Carries both blades of a helicopter's tail rotor on its shaft, at 3,750 rpm.

Datum: where shaft and blade axis cross, at right angles.

- Shaft: 9.98 mm. The hub must rock on it by 3° each way and stop there.
- Rocking pin: a 4 mm shoulder screw, square to both axes, with 20 mm between head and washer. It runs in two bushes, 5.5 mm outside and 4 mm long.
- Along the blade axis, on each side: the blade's grip starts at 10.5 mm. Two needle cups of 10 mm bore lie from there to 35 mm and run directly on this part.
- 37 to 42 mm: thrust bearing, 8 mm bore, held by a washer and an M5 screw.
- Pull: 2.5 kN a blade.
- Thrust, along the shaft: 100 N in a hover, 390 N at full pitch. Half of it acts on each blade, about 280 mm from the centre.
- Rain and dust. 30 a year.

The needles roll on the part itself, so it needs a hard surface over a tough core. 16MnCr5, case-hardened on the two 12 mm journals and their fillets, and ground on the journals, gives both. It rusts, though, and the body and fillets lie bare between the grips, so they get a film of rust-preventing wax, renewed whenever the bearings are greased.

It is one bar, turned from both ends, 92.2 mm long. The two pulls meet inside it without a joint. Fillets of 1 mm soften the step from journal to body, where bending is greatest. Journals of 10 mm, to suit the brief's cups, would be too weak there. At full pitch 195 N, 271 mm beyond the step, would bend them with 53 N m: 540 MPa, 570 with the pull, and about 1,000 at the fillet. That is as much as case-hardened steel endures, and leaves no margin against losing a blade. So the journals are 12 mm from the body to 38.5 mm, with the hard case carried over the fillets. Bending then gives 316 MPa and the pull 24, or about 630 at the fillet.

The grips' designer is asked for new grips to suit. They hold HK 1214.RS needle cups, 18 mm outside, 14 mm long and sealed at one end against the rain, from 10.5 to 38.5 mm. A rib with a 9 mm bore, from 38.7 to 41 mm, backs the thrust bearing. Round the cups they are 28 mm thick, which keeps 5 mm of wall for the M3 ball studs that set their pitch, and their edges are rounded by 3 mm to clear the pitch links. The balls then stand 20 mm from the blade axis instead of 18. The pitch slider's designer is asked to move its balls out likewise, and to give it 5.5 mm of travel each way instead of 5.

Thrust bearings, tips and blades lie 4 mm further out than in the brief, to make room. The rotor's radius grows to 404 mm, and seen from above it still clears the main rotor by 16 mm. The pull grows to about 2.7 kN: 103 g of blade, bolt and weight, 4 mm further out, add 65 N, and some 30 g more of grip and cups about 130 N.

The body is 22 mm round and ends 9 mm from the centre, short of the grips. Flats bring it to 19.8 mm, so the 20 mm pin can be tightened while the hub still rocks.

A slot through the body, 10.05 mm wide and 11.13 mm long, lets the shaft lean 3° before it meets the slot's ends. No extra stop is needed. The cheeks beside it keep 99 mm² at the pin: 27 MPa from the pull, and about 165 more from bending at full pitch.

At the tips, 8 mm necks with M5 threads keep 30.6 mm², or 88 MPa.

The model, in build123d:

```python
"""Tail hub. Along Z through both spindles; the shaft lies along X."""

import math
from build123d import *

LEAD_IN = 0.5
TAIL_SHAFT = 10
TAIL_HUB = 22
TAIL_HUB_FLATS = 19.8
TAIL_TEETER = 3
TAIL_BUSH = (5.5, 4)
TAIL_SLOT = TAIL_SHAFT - 0.02 + TAIL_HUB * math.tan(math.radians(TAIL_TEETER))
TAIL_JOURNALS = (12, 8)  # 10 mm would leave no margin in bending at full pitch
TAIL_SHOULDER = 9
TAIL_ROOT = 1  # the journals' hard case runs on over these fillets; they and the body are waxed
TAIL_SPINDLE_THREAD = (5, 10)
TAIL_THRUST_AT = 41
TAIL_RIB = 2.5  # room between journal and thrust bearing for the grip's rib
TAIL_SPINDLE_END = 46.1
DOWN = (Align.CENTER, Align.CENTER, Align.MAX)
CUT = Mode.SUBTRACT
COARSE = {3: 0.5, 4: 0.7, 5: 0.8, 6: 1, 8: 1.25, 10: 1.5, 12: 1.75}


def facing(point, way):
    """A place whose Z axis points that way."""
    return Plane(point, z_dir=way).location


def outline(points):
    """A sketch through points (x, y), or (x, y, radius) where the corner is round."""
    if sum(a[0] * b[1] - a[1] * b[0] for a, b in zip(points, points[1:] + points[:1])) < 0:
        points = points[::-1]
    with BuildSketch(mode=Mode.PRIVATE) as sketch:
        Polygon(*[p[:2] for p in points], align=None)
        for p in points:
            if len(p) > 2:
                fillet(sketch.vertices().sort_by_distance((*p[:2], 0))[0], p[2])
    return sketch.sketch


def turned(start, outside, inside=(), edge=0.5, roots=None):
    """Revolves steps (diameter, up to z) about Z, in the open part; the edges that stand out are chamfered, and roots gives the radius at a shoulder's z."""
    def side(steps):
        return [(d / 2, z) for (d, to), low in zip(steps, [start] + [s[1] for s in steps]) for z in (low, to)]
    sharp = [Vector(p) for p in side(outside) + side(inside or [(0, outside[-1][1])])[::-1]]
    points = []
    for a, b, c in zip(sharp[-1:] + sharp[:-1], sharp, sharp[1:] + sharp[:1]):
        size = min(edge, 0.4 * (a - b).length, 0.4 * (c - b).length)
        if size and b.X and (b - a).cross(c - b).Z > 0:
            points += [tuple(b + (p - b).normalized() * size)[:2] for p in (a, c)]
        else:
            points.append((b.X, b.Y, roots[b.Y]) if roots and b.Y in roots else (b.X, b.Y))
    return revolve(Plane.XZ * outline(points), Axis.Z)


def holes(places, diameter, depth):
    """Holes down the Z axis of each place, in the open part."""
    with Locations(*places):
        Cylinder(diameter / 2, depth, align=DOWN, mode=CUT)


def lead_ins(places, diameter):
    """Chamfers the mouths of holes, in the open part."""
    with Locations(*places):
        Cone(diameter / 2, diameter / 2 + LEAD_IN, LEAD_IN, align=DOWN, mode=CUT)


def tapped(places, size, depth):
    """Blind tapped holes, drilled two pitches deeper than the thread."""
    holes(places, size, depth)
    holes(places, round(size - COARSE[size] + 0.001, 1), depth + 2 * COARSE[size])


def block(x, y, z, mode=Mode.ADD):
    """A box between two values on each axis, in the open part."""
    with Locations((sum(x) / 2, sum(y) / 2, sum(z) / 2)):
        Box(abs(x[1] - x[0]), abs(y[1] - y[0]), abs(z[1] - z[0]), mode=mode)


(journal, tip), shoulder, neck, end = TAIL_JOURNALS, TAIL_SHOULDER, TAIL_THRUST_AT - TAIL_RIB, TAIL_SPINDLE_END
with BuildPart() as hub:
    turned(-end, [(tip, -neck), (journal, -shoulder), (TAIL_HUB, shoulder), (journal, neck), (tip, end)], edge=0.4, roots={-shoulder: TAIL_ROOT, shoulder: TAIL_ROOT})
    for side in (-1, 1):
        block((-TAIL_HUB / 2, TAIL_HUB / 2), (side * TAIL_HUB_FLATS / 2, side * TAIL_HUB), (-shoulder, shoulder), CUT)
    with BuildSketch(Plane.YZ):
        SlotOverall(TAIL_SLOT, TAIL_SHAFT + 0.05, rotation=90)
    extrude(amount=TAIL_HUB, both=True, mode=CUT)
    cheeks = [facing((0, side * TAIL_HUB_FLATS / 2, 0), (0, side, 0)) for side in (-1, 1)]
    holes(cheeks[:1], TAIL_BUSH[0], TAIL_HUB_FLATS)
    lead_ins(cheeks, TAIL_BUSH[0])
    tapped([facing((0, 0, side * end), (0, 0, side)) for side in (-1, 1)], *TAIL_SPINDLE_THREAD)

result = hub.part
```
